The fixed core of a drone's outrunner motor: it joins the stator and both bearings to the arm. Heights are in mm above the arm's top face, on the motor's axis.

- Four M3 screws come up through the arm on a 19 circle, at 45° to the arm, and enter 3.
- Bearings 5 × 11 × 5 sit at 2 to 7 and at 20 to 25.
- The stator has a 14 bore and lies at 7.5 to 22.5. Its wires hang 2.6 below it. Toward the arm's root, the joints of its three leads come down to 1; they are 8.1 wide and start 10.5 from the axis.
- The rotor's cap turns above, its underside at 28.
- Thrust of 25 N pulls the lower bearing upward. The rotor's weight and knocks push the upper one down.
- Reaction torque is up to 0.49 N·m.
- The motor may run 80 °C above the workshop's temperature.
- 4,000 a year.

Both bearings and the stator must share one axis, so the base is turned from 7075-T6 bar and only its foot is milled.

A land of 9.5 mm bore stands between the bearing seats. Thrust presses the lower bearing up against it, and knocks press the upper one down on it, so no clip is needed. The seats are 10.99 mm, 0.01 mm tight. Aluminium outgrows steel by 11.6e-6 × 11 × 80 = 0.01 mm when hot, so the outer rings also need retaining compound.

The tube is 13.96 mm across, which leaves a film of glue inside the stator. A 15.4 mm pedestal carries the stator 4 mm above the foot, clear of the hanging wires.

The foot is a 17 mm disc with four lobes, so there is metal only round the screws, and the leads' joints pass 1.3 mm clear of the lobes. At 3.5 mm thick it covers their 3 mm entry.

The model, in FreeCAD:

```python
"""Motor base."""

import math
import FreeCAD as App
import Part
from FreeCAD import Vector

M3 = 3
MOTOR_PCD = 19
BASE_T, BASE_WEB_D, BASE_LOBE_D, BASE_BLEND = 3.5, 17, 6.6, 2.6
STATOR_BORE = 14
STATOR_Z = 7.5
PEDESTAL_D, LAND_D, GLUE_PLAY = 15.4, 9.5, 0.04
BEARING_D = 11
BEARING_W = 5
BEARING_Z = (2, 20)
TUBE_TOP = BEARING_Z[1] + BEARING_W
BEARING_FIT = 0.01
EDGE = 0.3


def polar(radius, angle):
    """The point at a radius and an angle in degrees."""
    return Vector(radius * math.cos(math.radians(angle)), radius * math.sin(math.radians(angle)), 0)


def turned(profile):
    """The round piece with a half section (radius, z)."""
    points = [Vector(r, 0, z) for r, z in profile]
    face = Part.Face(Part.makePolygon(points + points[:1]))
    return face.revolve(Vector(0, 0, 0), Vector(0, 0, 1), 360)


def base_profile():
    """Half section of the motor base as turned, bore first."""
    seat, land, tube = (BEARING_D - BEARING_FIT) / 2, LAND_D / 2, (STATOR_BORE - GLUE_PLAY) / 2
    low, high, rim = BEARING_Z[0] + BEARING_W, BEARING_Z[1], (MOTOR_PCD + BASE_LOBE_D) / 2 + 0.2
    bore = [(seat + EDGE, TUBE_TOP), (seat, TUBE_TOP - EDGE), (seat, high), (land, high), (land, low), (seat, low), (seat, EDGE), (seat + EDGE, 0)]
    return bore + [(rim, 0), (rim, BASE_T), (PEDESTAL_D / 2, BASE_T), (PEDESTAL_D / 2, STATOR_Z), (tube, STATOR_Z), (tube, TUBE_TOP - EDGE), (tube - EDGE, TUBE_TOP)]


def base_foot():
    """Round web with four lobes, blended where they meet."""
    web, lobe, pitch = BASE_WEB_D / 2, BASE_LOBE_D / 2, MOTOR_PCD / 2
    # each blend's centre lies web + blend from the axis and lobe + blend from the lobe's centre
    reach = web + BASE_BLEND
    swing = math.degrees(math.acos((reach**2 + pitch**2 - (lobe + BASE_BLEND)**2) / (2 * reach * pitch)))

    def blend(angle, side):
        """Ends and middle of a blend, from web to lobe."""
        centre = polar(reach, angle + side * swing)
        to_web = polar(-1, angle + side * swing)
        to_lobe = (polar(pitch, angle) - centre).normalize()
        middle = (to_web + to_lobe).normalize()
        return [centre + d * BASE_BLEND for d in (to_web, middle, to_lobe)]

    edges = []
    for angle in (45, 135, 225, 315):
        first, last = blend(angle, -1), blend(angle, 1)
        following = blend(angle + 90, -1)
        edges += [
            Part.Arc(*first).toShape(),
            Part.Arc(first[2], polar(pitch + lobe, angle), last[2]).toShape(),
            Part.Arc(last[2], last[1], last[0]).toShape(),
            Part.Arc(last[0], polar(web, angle + 45), following[0]).toShape(),
        ]
    return Part.Face(Part.Wire(edges))


base = turned(base_profile())
base = base.common(base_foot().extrude(Vector(0, 0, TUBE_TOP)))
for angle in (45, 135, 225, 315):
    base = base.cut(Part.makeCylinder(M3 / 2, BASE_T + 2, polar(MOTOR_PCD / 2, angle) - Vector(0, 0, 1)))

result = base
Part.show(result)
```
